- Air under this piston lifts a needle and opens a glue valve; a spring on top shuts it.
- Cylinder: 20.00 mm bore, 18 mm deep, closed at the bottom round the needle.
- Needle: 4 mm diameter, ending in a shoulder 1 mm above the cylinder's floor when shut, with an M3 stud 4.5 mm long above it.
- Spring: 14 mm outside, 10.8 inside, pressing with 72 to 87 N. Its other end sits 24 mm above the needle's shoulder, and it needs 16 mm when the valve is shut.
- Glue adds up to 31 N upwards through the needle.
- Stroke 2 mm, limited by the flat end of an M5 screw on the axis.
- Air at 4.3 to 7 bar, which must not pass into the spring's room.
- Lubricated once, at assembly.
- 180 a year.

Needle shoulder and spring leave exactly 8 mm of height. That is enough for one O-ring groove in the middle with more than 2 mm of land on each side to guide the piston.

The outside is 19.9 mm, so the metal stays 0.05 mm off the bore. The groove is 16.6 mm in diameter and 2.65 wide for a 16 x 2 O-ring. The ring is squeezed from 2 to 1.7 mm, or 15%, which seals without much drag.

An M3 thread is tapped into the centre from below and ends blind: 5 mm of thread for the needle's 4.5 mm stud, in a core hole 6 mm deep. The needle screws up to its shoulder, and thread lock holds it. The flat top is closed, so no air leaks through the thread. It takes the spring, and the stop screw in its middle.

At 7 bar the stop takes 211 + 31 − 87 = 155 N. A thread right through would leave too little metal for that: the screw's flat end is 3.2 to 3.5 mm across and the thread 3 mm, so the rim would be only 0.1 to 0.25 mm wide and bear 61 to 159 MPa at every stroke, before any blow, and deburring the thread could take it away altogether. On the closed top the screw bears with its whole end, at under 20 MPa, which is light work for aluminium 6061. Over the point of the core hole the top is still 1.25 mm thick. The part is turned, grooved and tapped from bar, and its lower edge is chamfered to help it into the bore.

The model, in CadQuery:

```python
"""Valve piston, drawn with the valve shut: the needle's shoulder lies on z = 52, the cylinder's floor on z = 51, and the spring bears on z = 60."""

import cadquery as cq

PITCH, CORE = {3: 0.5}, {3: 2.5}  # of an M3 thread


def span(size, middle=0):
    return middle - size / 2, middle + size / 2


CYLINDER_BORE = 20
PISTON_Z, PISTON_GROOVE = (52, 60), (16.6, 2.65)


def turned(profile):
    """A half section of (radius, height), revolved about the z axis."""
    return cq.Workplane("XZ").polyline(profile).close().revolve(360, (0, 0, 0), (0, 1, 0))


def tap(size, depth, start):
    """A blind thread going up from the height start, with its core hole drilled two pitches deeper."""
    r, floor = CORE[size] / 2, depth + 2 * PITCH[size]
    return turned([(0, 0), (size / 2, 0), (size / 2, depth), (r, depth), (r, floor), (0, floor + 0.6 * r)]).translate((0, 0, start))


def make_valve_piston():
    r, groove, (low, high) = CYLINDER_BORE / 2 - 0.05, span(PISTON_GROOVE[1], sum(PISTON_Z) / 2), PISTON_Z
    piston = turned([
        (0, low), (r - 0.4, low), (r, low + 0.4),
        (r, groove[0]), (PISTON_GROOVE[0] / 2, groove[0]), (PISTON_GROOVE[0] / 2, groove[1]), (r, groove[1]),
        (r, high), (0, high),
    ])
    return piston.cut(tap(3, 5, low))  # for the needle; the closed top bears the stop screw


result = make_valve_piston()
```
